One lead screw must push two links in mirror image, to swing a pair of optical arms. This part joins screw, rail carriage and links.

Datum: the middle of the carriage's mounting face; u stands off that face, y is the travel, z is up.

- Carriage: 20 mm wide across z, with four M3 holes at y ±5, z ±7.5. One long side is its reference.
- Screw axis: u 12.5, z 0. The nut has a 10.2 barrel and a 22 flange with four screws on a 16 circle; it goes in from the rear.
- Link pins, M3 shoulder screws along u: seats at u 16, z +50 and at u 7, z -50, both at y 0.
- Home switch: needs a 3 mm pin at z -43, reaching 7 mm past the carriage's face.
- End stops: 8 mm rubber pads at z 16.5, from u -2 to u 6.

Each link pushes with about 6 N. A stalled motor can push 300 N into a stop. Travel is 58 mm; 40 pieces a year.

Play or tilt here turns straight into an angle error, so everything is cut from one piece of 6061 in three set-ups and anodised.

The body is a 7 mm plate on the carriage, 29 mm along the travel. Two horns, 12 mm wide at their tips, reach to the link pins at z ±50. The pins sit at different heights because the links run in different planes; a round post 9 mm tall brings the upper seat to u 16.

A ledge 2.5 mm wide and 2 high lies against the carriage's reference side. It squares the part, which four screws in clearance holes would not do. Their heads are sunk 3.5 mm.

The nut's boss is 8 mm thick and 24 wide. At stall, 300 N acts 5.5 mm from its root: 1650 N·mm over 256 mm³, or 6.4 MPa. The plate's straight front and rear edges meet the stop pads, so a crash never goes through the links.

A press-fit hole at z -43 takes the switch's pin.

The part in CadQuery (millimetres):

```python
"""Bridge. Rides on the rail and pushes both links.
The carriage's mounting face lies at x = 41, and x runs toward the carriage: u = 41 - x. y and z are the brief's; the rear is at +y."""

import cadquery as cq

BLADE_T = 8
DETECTOR_ARM_X = 33
BRIDGE_HALF = 50
BRIDGE_X, BRIDGE_Y, BRIDGE_MID, BRIDGE_EYE, NUT_BOSS_X, NUT_BOSS_Y, NUT_BOSS_HALF = (34, 41), (-12, 17), 21, 12, 16, 9, 12
SCREW_X = 28.5
LEDGE = (18, 2.5, 2)
HOME_Z = -43
CLEAR = {2.5: 2.9, 3: 3.4, 4: 4.5}
PITCH = {2.5: 0.45, 3: 0.5, 4: 0.7, 8: 1.25}
COUNTERBORE = {2.5: 5, 3: 6, 4: 7.5}
RUN_OUT = 2
LEAD_IN = 0.3
PRESS = 0.02
SLIP = 0.1
DOWEL_PRESS = 3 - PRESS
NUT_BARREL = (10.2, 10, 5)
NUT_CIRCLE = 16
RUNNER = (28.9, 20, 8)
RUNNER_HOLES = (5, 7.5)


def holes(part, places, d, depth):
    """Holes that start at places and run along their workplane's normal."""
    return part.cut(places.circle(d / 2).extrude(depth))


def tapped(part, places, d, depth):
    """Blind threads, with the core hole running on beyond them."""
    part = holes(part, places, d, depth)
    return holes(part, places, d - PITCH[d], depth + RUN_OUT)


def counterbored(part, places, d, depth, sunk):
    """Clearance holes for cap screws whose heads lie sunk."""
    part = holes(part, places, CLEAR[d], depth)
    return holes(part, places, COUNTERBORE[d], sunk)


eye, tip, pad_x = BRIDGE_EYE / 2, BRIDGE_HALF + BRIDGE_EYE / 2, DETECTOR_ARM_X - BLADE_T
thickness = BRIDGE_X[1] - BRIDGE_X[0]
half = [(BRIDGE_Y[0], BRIDGE_MID), (-eye, tip), (eye, tip), (BRIDGE_Y[1], BRIDGE_MID)]

bridge = (
    cq.Workplane("YZ", origin=(BRIDGE_X[0], 0, 0))
    .polyline(half + [(y, -z) for y, z in reversed(half)])
    .close()
    .extrude(thickness)
)
bridge = bridge.edges("|X and (not (>Z or <Z))").fillet(6)
bridge = bridge.edges("|X").edges(">Z or <Z").fillet(5)

nut_boss = cq.Workplane("XY", origin=(NUT_BOSS_X, NUT_BOSS_Y, 0)).box(
    BRIDGE_X[0] - NUT_BOSS_X, BRIDGE_Y[1] - NUT_BOSS_Y, 2 * NUT_BOSS_HALF, centered=(False, False, True)
)
post = cq.Workplane("YZ", origin=(pad_x, 0, BRIDGE_HALF)).circle((BRIDGE_EYE - 2) / 2).extrude(BRIDGE_X[0] - pad_x)
ledge = cq.Workplane("XY", origin=(BRIDGE_X[1], 0, RUNNER[1] / 2)).box(
    LEDGE[2], LEDGE[0], LEDGE[1], centered=(False, True, False)
)  # squares it on the runner's datum side
bridge = bridge.union(nut_boss).union(post).union(ledge)

bridge = tapped(bridge, cq.Workplane("YZ", origin=(pad_x, 0, BRIDGE_HALF)), 3, 9)
bridge = tapped(bridge, cq.Workplane("YZ", origin=(BRIDGE_X[0], 0, -BRIDGE_HALF)), 3, 9)

runner_screws = cq.Workplane("YZ", origin=(BRIDGE_X[0], 0, 0)).rarray(2 * RUNNER_HOLES[0], 2 * RUNNER_HOLES[1], 2, 2)
bridge = counterbored(bridge, runner_screws, 3, thickness, 3.5)
bridge = holes(bridge, cq.Workplane("YZ", origin=(BRIDGE_X[0], 0, HOME_Z)), DOWEL_PRESS, thickness)

nut = cq.Workplane("XZ", origin=(SCREW_X, BRIDGE_Y[1], 0))
bridge = holes(bridge, nut, NUT_BARREL[0] + SLIP, BRIDGE_Y[1] - NUT_BOSS_Y)
bridge = bridge.faces(">Y").edges("%CIRCLE").chamfer(LEAD_IN)

nut_screws = cq.Workplane("XZ", origin=(SCREW_X, BRIDGE_Y[1], 0)).polarArray(NUT_CIRCLE / 2, 0, 360, 4)
bridge = tapped(bridge, nut_screws, 3, BRIDGE_Y[1] - NUT_BOSS_Y)

result = bridge
```
